- Carries the V-groove that holds one bare fibre in a splicer, and shifts it sideways to align it.
- Datum: the point where the fibres meet; x along the fibre, y across, z up.
- Groove block: x 3 to 7.2, 5.6 mm wide, underside at z -2.5, bedded in 0.2 mm of resin.
- Movement: at least 0.15 mm each way, at 45 degrees to the vertical.
- A screw's domed tip pushes up through a 3 x 3 mm hard roller at x 10.5, y 5, z -24, with ±0.12 mm of travel. A spring rod pulls down with 4.8 N at x 10.5, y 14.5.
- Fixed to a wall sloping at 45 degrees, 38 mm from the datum towards +y and -z, by two screws at x 10.5, 6 mm either side of the middle.
- A clamp base passes overhead, underside at z -5.5, from x 8 outward at the inner end of its travel.
- Damp air, -10 to 50 °C. 6,000 a year.

Steps below a micrometre rule out sliding joints, so the part is one moulding that bends at a neck. I put the neck 31 mm from the fibre on the 45-degree line, which makes the groove move square to that line. The screw acts 16.9 mm from the neck, so 0.12 mm becomes 0.22 mm at the groove.

The neck is 6 mm wide and 0.8 to 0.92 mm thick, between round notches. At full travel it turns 0.12 / 16.9 = 0.007 rad, for an estimated 20 MPa.

PBT with 30% glass is stiff and hardly swells in damp air, as nylon would. The arm is cored through its middle to avoid a thick lump. Holes for roller, spring insert and screws are drilled in a jig afterwards. A stop on the arm ends 0.6 mm under the clamp base, so a careless push lands there before the neck breaks.

The foot's face on the wall, 18 x 6 mm, is moulded with no draft. The 0.55 degrees of the other sides would leave a gap of 6 x tan 0.55° = 0.06 mm there at x 13.5. Screwed tight, the arm would lean, and the groove's post would shift by up to 38 x tan 0.55° = 0.36 mm towards the clamp base: the 0.5 mm between them would shrink to 0.14 mm. The face can do without draft because it lies on the outside, where the plastic shrinks away from the tool.

CAD program (CadQuery, mm):

```python
"""Flexure."""

import cadquery as cq

SIDES = (1, -1)
PILOT_22 = 1.8
LEAD_TIP = 12
ROD_OFF = 9.5
PIN_D = 3
FRAME_FLOOR = -36
VEE = 38
ALIGN_AT = (10.5, 5)
FLEX_X, FLEX_W, NECK_AT, NECK_T, NECK_R, FLEX_FOOT, FLEX_SCREW = 7.5, 6, 31, 0.92, 1.75, 4.4, 6
STAGE_TOP = -5.5
GROOVE_X = 3
GROOVE_H = 2.5
GROOVE_GLUE = 0.2
INSERT_D = 3.5
DRAFT = 0.55


def side(x):
    """A workplane across x, with y to the right and z up."""
    return cq.Workplane("YZ", origin=(x, 0, 0))


def slab(points):
    """A convex piece of the flexure's full width, narrowing towards +x."""
    return side(FLEX_X).polyline(points).close().extrude(FLEX_W, taper=DRAFT)


def drill(body, at, along, d, depth):
    """Cuts a bore with a conical end."""
    r = d / 2
    bit = (
        cq.Workplane("XZ")
        .polyline([(0, -0.5), (r, -0.5), (r, depth - 0.6 * r), (0, depth)])
        .close()
        .revolve(360, (0, 0, 0), (0, 1, 0))
    )
    place = cq.Plane(origin=at, xDir=(1, 0, 0), normal=along).location
    return body.cut(cq.Workplane(obj=bit.val().moved(place)))


def sloped(out, up):
    """A point so far out along a line that falls from the datum at 45 degrees, and so far above that line."""
    return ((out + up) / 2**0.5, (up - out) / 2**0.5)


def on_line(a, b, t):
    """The point at fraction t of the way from a to b; beyond b if t > 1."""
    return (a[0] + t * (b[0] - a[0]), a[1] + t * (b[1] - a[1]))


FLEX_PAD = FRAME_FLOOR + LEAD_TIP - 0.03
THRUST_AT, ROD_INSERT_AT = (*ALIGN_AT, FLEX_PAD), (ALIGN_AT[0], ALIGN_AT[1] + ROD_OFF, FLEX_PAD)
# at, along, diameter, depth
FLEXURE_BORES = [
    (ROD_INSERT_AT, (0, 0, 1), INSERT_D, 6.5),
    (THRUST_AT, (0, 0, 1), PIN_D + 0.1, 3.9),
    *[((ALIGN_AT[0], *sloped(VEE, s * FLEX_SCREW)), (0, -1, 1), PILOT_22, 5.5) for s in SIDES],
]

stem, foot = NECK_T / 2 + NECK_R - 0.2, VEE - FLEX_FOOT
stop = STAGE_TOP - 0.6  # meets the clamp's base before a push can break the neck

# The pieces overlap, so that the drafted walls meet in sharp inner corners
heel, toe = (17, FLEX_PAD), sloped(NECK_AT - 2.5, -stem)
shoulder, ankle = (12.4, -9.6), sloped(foot, stem)
stage = slab([
    (-2.5, FLEX_PAD), heel, on_line(heel, toe, 1.5),
    on_line(shoulder, ankle, 0.5), shoulder, (-2.5, -9.6),
])
column = slab([(-2.5, -15), (2.5, -15), (2.5, stop), (-2.5, stop)])
arm = slab([sloped(16, -stem), sloped(foot + 2, -stem), on_line(shoulder, ankle, 1.1), shoulder])
mount = slab([sloped(foot, -9), sloped(VEE + 1, -9), sloped(VEE + 1, 9), sloped(foot, 9)])
# The face on the wall has no draft, or the arm would lean once screwed tight
beyond_wall = [sloped(VEE, -10), sloped(VEE + 2, -10), sloped(VEE + 2, 10), sloped(VEE, 10)]
mount = mount.cut(side(FLEX_X - 1).polyline(beyond_wall).close().extrude(FLEX_W + 2))
part = stage.union(column).union(arm).union(mount)

window = (
    cq.Sketch()
    .polygon([(0.5, -19), (17.5, -19), (11.1, -12.6), (0.5, -12.6), (0.5, -19)])
    .vertices()
    .fillet(0.8)
)
part = part.cut(side(FLEX_X + FLEX_W).placeSketch(window).extrude(-FLEX_W, taper=DRAFT))

for s in SIDES:  # the neck that bends
    part = part.cut(
        side(FLEX_X + FLEX_W)
        .moveTo(*sloped(NECK_AT, s * (NECK_T / 2 + NECK_R)))
        .circle(NECK_R + 0.06)
        .extrude(-FLEX_W, taper=DRAFT)
    )

# post of the V-groove
post_top = -GROOVE_H - GROOVE_GLUE
part = part.union(
    side(FLEX_X)
    .polyline([(-2.5, -12.6), (2.5, -12.6), (2.5, post_top), (-2.5, post_top)])
    .close()
    .extrude(GROOVE_X - FLEX_X, taper=DRAFT)
)

for bore in FLEXURE_BORES:
    part = drill(part, *bore)

result = part
```
